We need the piece that closes a servo motor's housing at the rear and houses its encoder. Measure from the housing's end face, rearward positive, and from the axis.

- Housing: 155 mm square, corners cut 18 mm; bore 148 H7, 7 mm deep; M6 threads on a 170 mm circle at the corners; a 3 mm dowel standing out 3 mm at radius 78, in line with the lower left one seen from the rear.
- Bearing 25 x 52 x 15, from -14 to +1. It slides, carries 500 N, and has a wave spring 3 mm high behind it. The shaft runs on behind it, 22 mm across, to +9, and drives the encoder.
- Windings ahead of -11 leave 88 mm diameter clear.
- Encoder: expanding ring for a 65 H7 bore, +10 to +25. Its 3 mm lug needs 7° of turn each way. The body is 56 mm across.
- Cover at +50: M4 screws on a 141 mm circle, at the flats.
- Signal socket on top, 44.5 mm right of centre seen from the rear, at +31: M2.5 screws on a 19.8 mm square, 12 mm cable hole.
- Two thin sensor wires pass forward.

IP65; 5,000 yearly.

One floor between two rooms does the work: the bearing sits ahead of it and the encoder behind. At this volume a pressure die in A380 pays, with 0.5 mm of stock on its turned faces. The walls run from 4 mm at the rim to about 5.5 mm at the floor, which is their draft.

The bearing's bore is 52.02 mm, between 52.010 and 52.029, so the outer ring can slide. It ends at +4, which leaves the spring its 3 mm. The nest is 61 mm across and reaches into the windings' clear space.

The encoder's boss is 73 mm outside. A notch 12 mm wide gives the lug its turn. Four ribs, 2.5 mm thick at the top, tie the boss to the walls.

The 148 js7 spigot carries an O-ring groove. The M6 heads sit inside on milled seats. Their holes start outside the O-ring, so each head needs a bonded seal under it, 11 mm across, to keep IP65. The drafted top wall is milled flat for the signal socket, and two pads inside give its screws thread. An 8 mm hole takes the sensor wires in a grommet.

CAD program (CadQuery, mm):

```python
"""Rear shield: z = 0 on the housing's end face, z rearward, y up.

Names that end in _AT, SHAFT_END and ENCODER_RING_END count from the motor's front flange, 186 mm ahead of that face.
"""

import math
import cadquery as cq

SIDE, CORNER = 155, 18
HALF = SIDE / 2
FRONT_L = 60
HOUSING_L = 126
REAR_L = 50
REAR_AT = FRONT_L + HOUSING_L
STOCK = 0.5
PITCH = {2.5: 0.45, 4: 0.7, 5: 0.8, 6: 1, 12: 1.75}
CLEARANCE = {2.5: 2.9, 4: 4.5, 5: 5.5, 6: 6.6}
TIE_PCD = 170
TIE_SCREW = 6
REGISTER_D = 148
SPIGOT_D, SPIGOT_L, SPIGOT_BORE = REGISTER_D, 6, 140  # js7
GROOVE_D, GROOVE_W, GROOVE_FROM = 144.8, 2.65, 1.5
DOWEL_R = 78
DOWEL_ANGLE = 225
DOWEL_SLIP = 3.4
DOWEL_ROOM = 4
SEAT_D, SEAT_H = 12, 0.4  # milled seat under each corner screw
REAR_DRAFT, REAR_INNER_DRAFT, REAR_WALL = 0.7, 1.3, 4
RIM_INSET = REAR_L * math.tan(math.radians(REAR_DRAFT))
DISH, REAR_FLOOR = 3.5, 7  # the floor's two faces behind the joint
REAR_BEARING, REAR_BEARING_AT = (25, 52, 15), 172  # 6205
SPRING_AT, SPRING_H = REAR_BEARING_AT + REAR_BEARING[2], 3
REAR_NEST_D, REAR_NEST_AT, PASSAGE_D = 61, 171, 32
REAR_NEST_BORE = REAR_BEARING[1] + 0.02
ENCODER_BORE, ENCODER_BOSS_D = 65, 73  # H7, for the expanding ring
NOTCH_W, NOTCH_ANGLE = 12, 315  # the ring's lug turns 7 degrees each way in it, to trim the commutation
RIB_H, RIB_ANGLE, REAR_RIB_T = 18, 22.5, 2.5
COVER_PCD = 141
COVER_SCREW = 4
COVER_BOSS_D = 9
COVER_THREAD, COVER_DRILL = 10, 12
GROMMET_HOLE, GROMMET_R, GROMMET_ANGLE = 8, 56, 62  # for the sensor's wires
ELBOW_X = -44.5
ELBOW_AT = 217
ELBOW_SCREWS = 19.8
ELBOW_SEAT, ELBOW_SEAT_W, ELBOW_SEAT_R = HALF - 0.9, 28, 3.5  # milled flat in the drafted wall
ELBOW_HOLE = 12
ELBOW_SCREW = 2.5
ELBOW_THREAD = 5.8
ELBOW_DRILL = 6.8
ELBOW_PAD_W, ELBOW_PAD_Y, ELBOW_PAD_END = 5.6, 68.5, 45
BUSH_RIM_D = 13.6
BUSH_RIM_T = 0.8
SHAFT_END = 195
CONE_L = 11.5
ENCODER_AT = SHAFT_END - CONE_L
ENCODER_RING_FROM = 12.5
ENCODER_RING_L = 15
ENCODER_RING_END = ENCODER_AT + ENCODER_RING_FROM + ENCODER_RING_L


def slope(degrees):
    return math.tan(math.radians(degrees))


def polar(radius, degrees):
    return radius * math.cos(math.radians(degrees)), radius * math.sin(math.radians(degrees))


def section(points):
    """Half a section (r, z), revolved about z."""
    return cq.Workplane("XZ").polyline(points).close().revolve(360, (0, 0), (0, 1))


def ring(bore, outside, z0, z1):
    return section([(bore / 2, z0), (outside / 2, z0), (outside / 2, z1), (bore / 2, z1)])


def octagon_points(inset=0):
    """The body's chamfered square, moved inward by inset."""
    far, near = HALF - inset, HALF - CORNER - inset * slope(22.5)
    return [(far, near), (near, far), (-near, far), (-far, near), (-far, -near), (-near, -far), (near, -far), (far, -near)]


def octagon(z, inset=0, radius=None):
    points = octagon_points(inset)
    flat = cq.Sketch().polygon([*points, points[0]])
    if radius:
        flat = flat.vertices().fillet(radius).reset()
    return flat.moved(cq.Location((0, 0, z)))


def tapped_holes(places, size, thread, drill):
    """Blind tapped holes that run from each place into the workplane."""
    return places.circle(size / 2).extrude(-thread).union(places.circle((size - PITCH[size]) / 2).extrude(-drill))


def peg(top_d, height, draft):
    """A drafted boss or core pin that stands on the origin."""
    return cq.Workplane(obj=cq.Solid.makeCone(top_d / 2 + height * slope(draft), top_d / 2, height))


def rib(r0, r1, z0, z1, top):
    """A drafted rib along x."""
    foot = top / 2 + (z1 - z0) * slope(2)
    return (
        cq.Workplane("YZ", origin=(r0, 0, 0))
        .polyline([(-foot, z0), (foot, z0), (top / 2, z1), (-top / 2, z1)])
        .close()
        .extrude(r1 - r0)
    )


def around(body, radius, start=0):
    """Four copies of a body, spread about z."""
    return cq.Workplane("XY").polarArray(radius, start, 360, 4).eachpoint(lambda place: body.val().moved(place), True)


def spigot_path(face, way):
    """The turned spigot and joint face (r, z), from its end outward; it stands toward way (1 or -1) from the face."""
    end, r = face + way * SPIGOT_L, SPIGOT_D / 2
    return [(SPIGOT_BORE / 2 - 1, end), (r - 0.5, end), (r, end - way * 0.5), (r, face), (HALF + 25, face)]


def beyond(path, z):
    """What a cut along path (r, z) takes off, as far as z."""
    return section([*path, (path[-1][0], z), (path[0][0], z)])


ENCODER_BOSS_END, SPRING_SEAT, REAR_NEST_FACE = ENCODER_RING_END - REAR_AT, SPRING_AT + SPRING_H - REAR_AT, REAR_NEST_AT - REAR_AT
ELBOW_SPOT = (-ELBOW_X, ELBOW_AT - REAR_AT)


def elbow_pad(x):
    sections = []
    for z, d in ((0, ELBOW_PAD_END * slope(REAR_DRAFT)), (ELBOW_PAD_END, 0)):
        half, low = ELBOW_PAD_W / 2 + d, ELBOW_PAD_Y - d
        flat = (
            cq.Sketch()
            .polygon([(x - half, HALF), (x - half, low), (x + half, low), (x + half, HALF), (x - half, HALF)])
            .vertices("<Y")
            .fillet(2)
            .reset()
        )
        sections.append(flat.moved(cq.Location((0, 0, z))))
    return cq.Workplane("XY").placeSketch(*sections).loft()


def rear_room():
    """The encoder's room with its boss, ribs and screw bosses."""
    top, wall = REAR_L + STOCK, RIM_INSET + REAR_WALL
    boss = ENCODER_BOSS_END + STOCK
    room = (
        cq.Workplane("XY")
        .placeSketch(octagon(REAR_FLOOR, wall + (top - REAR_FLOOR) * slope(REAR_INNER_DRAFT), 3), octagon(top, wall, 3))
        .loft()
        .faces("<Z")
        .edges()
        .fillet(1)
        .cut(section([(ENCODER_BORE / 2 - 0.9, REAR_FLOOR), (ENCODER_BOSS_D / 2 + 0.7, REAR_FLOOR), (ENCODER_BOSS_D / 2, boss), (ENCODER_BORE / 2 - 0.3, boss)]))
        .cut(around(rib(ENCODER_BOSS_D / 2 - 1, SIDE, DISH, RIB_H, REAR_RIB_T), 0, RIB_ANGLE))
        .cut(around(peg(COVER_BOSS_D, top + 1, REAR_DRAFT), COVER_PCD / 2))
    )
    # two pads take the signal elbow's screws
    for side in (1, -1):
        room = room.cut(elbow_pad(ELBOW_SPOT[0] + side * ELBOW_SCREWS / 2))
    # notch for the lug of the encoder's ring
    notch = (
        rib(ENCODER_BORE / 2 - 3, ENCODER_BOSS_D / 2 + 3, 0, ENCODER_RING_L - 4, NOTCH_W)
        .rotate((0, 0, 0), (1, 0, 0), 180)
        .rotate((0, 0, 0), (0, 0, 1), NOTCH_ANGLE)
        .translate((0, 0, boss + 1))
    )
    return room.union(notch)


def rear_casting():
    spigot, end, nest, seat = SPIGOT_D / 2, -SPIGOT_L - STOCK, REAR_NEST_FACE - STOCK, REAR_BEARING[1] / 2
    dish = section([(0, end), (SPIGOT_BORE / 2, end), (SPIGOT_BORE / 2 - 0.6, DISH), (0, DISH)]).faces(">Z").edges().fillet(2)
    return (
        cq.Workplane("XY")
        .placeSketch(octagon(-STOCK), octagon(REAR_L + STOCK, RIM_INSET))
        .loft()
        .union(section([(0, end), (spigot + 0.3, end), (spigot + 0.6, -STOCK), (0, -STOCK)]))
        .cut(dish)
        .union(section([(seat - 0.3, nest), (REAR_NEST_D / 2, nest), (REAR_NEST_D / 2 + 0.7, DISH - 1), (REAR_NEST_D / 2 + 1.7, DISH), (seat - 0.9, DISH)]))
        .cut(rear_room())
        .cut(peg(GROMMET_HOLE, REAR_FLOOR - DISH, 3).translate((*polar(GROMMET_R, GROMMET_ANGLE), DISH)))
    )


REAR_NEST_PATH = [(REAR_NEST_D / 2 + 1, REAR_NEST_FACE), (REAR_NEST_BORE / 2 + 0.5, REAR_NEST_FACE), (REAR_NEST_BORE / 2, REAR_NEST_FACE + 0.5), (REAR_NEST_BORE / 2, SPRING_SEAT),
                  (PASSAGE_D / 2, SPRING_SEAT), (PASSAGE_D / 2, REAR_FLOOR + 1)]
ENCODER_PATH = [(ENCODER_BOSS_D / 2 + 1, ENCODER_BOSS_END), (ENCODER_BORE / 2 + 0.5, ENCODER_BOSS_END), (ENCODER_BORE / 2, ENCODER_BOSS_END - 0.5), (ENCODER_BORE / 2, REAR_FLOOR + 1.5),
                (ENCODER_BORE / 2 - 1.5, REAR_FLOOR + 1.5)]

shield = (
    rear_casting()
    .cut(beyond(spigot_path(0, -1), -2 * SPIGOT_L))
    .cut(ring(GROOVE_D, SIDE, -GROOVE_FROM - GROOVE_W, -GROOVE_FROM))
    .cut(beyond([*REAR_NEST_PATH, (0, REAR_FLOOR + 1)], 2 * REAR_NEST_FACE))
    .cut(beyond(ENCODER_PATH, REAR_L))
    .cut(cq.Workplane("XY", origin=(0, 0, REAR_L)).rect(2 * SIDE, 2 * SIDE).extrude(10))
)

ties = cq.Workplane("XY", origin=(0, 0, REAR_FLOOR - SEAT_H)).polarArray(TIE_PCD / 2, 45, 360, 4)
shield = shield.cut(ties.circle(SEAT_D / 2).extrude(REAR_L)).cut(ties.circle(CLEARANCE[TIE_SCREW] / 2).extrude(-(REAR_FLOOR + 1)))

shield = shield.cut(cq.Workplane("XY").pushPoints([polar(DOWEL_R, DOWEL_ANGLE)]).circle(DOWEL_SLIP / 2).extrude(DOWEL_ROOM))

cover_screws = cq.Workplane("XY", origin=(0, 0, REAR_L)).polarArray(COVER_PCD / 2, 0, 360, 4)
shield = shield.cut(tapped_holes(cover_screws, COVER_SCREW, COVER_THREAD, COVER_DRILL))

seat = cq.Plane(origin=(ELBOW_SPOT[0], ELBOW_SEAT, ELBOW_SPOT[1]), xDir=(1, 0, 0), normal=(0, 1, 0))
elbow_screws = cq.Workplane(seat).rarray(ELBOW_SCREWS, ELBOW_SCREWS, 2, 2)
shield = (
    shield.cut(cq.Workplane(seat).rect(ELBOW_SEAT_W, ELBOW_SEAT_W).extrude(1).edges("|Y").fillet(ELBOW_SEAT_R))
    .cut(cq.Workplane(seat).circle(BUSH_RIM_D / 2).extrude(-BUSH_RIM_T))
    .cut(cq.Workplane(seat).circle(ELBOW_HOLE / 2).extrude(-(ELBOW_SEAT - ELBOW_PAD_Y + 1)))
    .cut(tapped_holes(elbow_screws, ELBOW_SCREW, ELBOW_THREAD, ELBOW_DRILL))
)

result = shield
```
